People who hire packaging machines touch the motors. This one can reach about 100 °C on its painted aluminium housing, so its side needs a hot-surface warning that is noticed at arm's length.

The free area is a flat, 80 mm high, between the rating plate's edge and the end of the housing, 57 mm further on. The motors stand side by side, so the warning may add no more than 0.5 mm to the width. It must stay on through seasons of wiping with wet cloths. One goes on each motor, 2,500 a year, placed by hand at the end of assembly.

A self-adhesive polyester foil needs no holes in the sealed housing, withstands the surface heat and adds only 0.2 mm to the width. Die cutting suits a flat outline and costs little per piece.

The outline is a triangle, because that shape reads as a warning before any detail can be made out. It is about 28 mm wide and 22 mm high over its rounded corners, which fits the free flat with room on all sides, so placing it by hand needs no jig. The three corners are rounded to 1 mm: a sharp tip would be the first place for a wet cloth to lift the foil. The foil is cut blank, so the warning symbol still has to be printed on it.

CAD program (build123d, mm):

```python
"""Heat label."""

from build123d import *

FOIL = 0.2
TRIANGLE_L = 30
TRIANGLE_H = 23


def figure(points, plane=Plane.XY):
    """A closed figure; a third number rounds that corner."""
    with BuildSketch(plane) as sketch:
        Polygon(*[p[:2] for p in points], align=None)
        for p in points:
            if len(p) > 2:
                fillet(sketch.vertices().sort_by_distance((*p[:2], 0))[0], p[2])
    return sketch.sketch


def triangle_outline():
    return [(-TRIANGLE_L / 2, 0, 1), (TRIANGLE_L / 2, 0, 1), (0, TRIANGLE_H, 1)]


with BuildPart() as foil:
    extrude(figure(triangle_outline()), FOIL)

result = foil.part
```
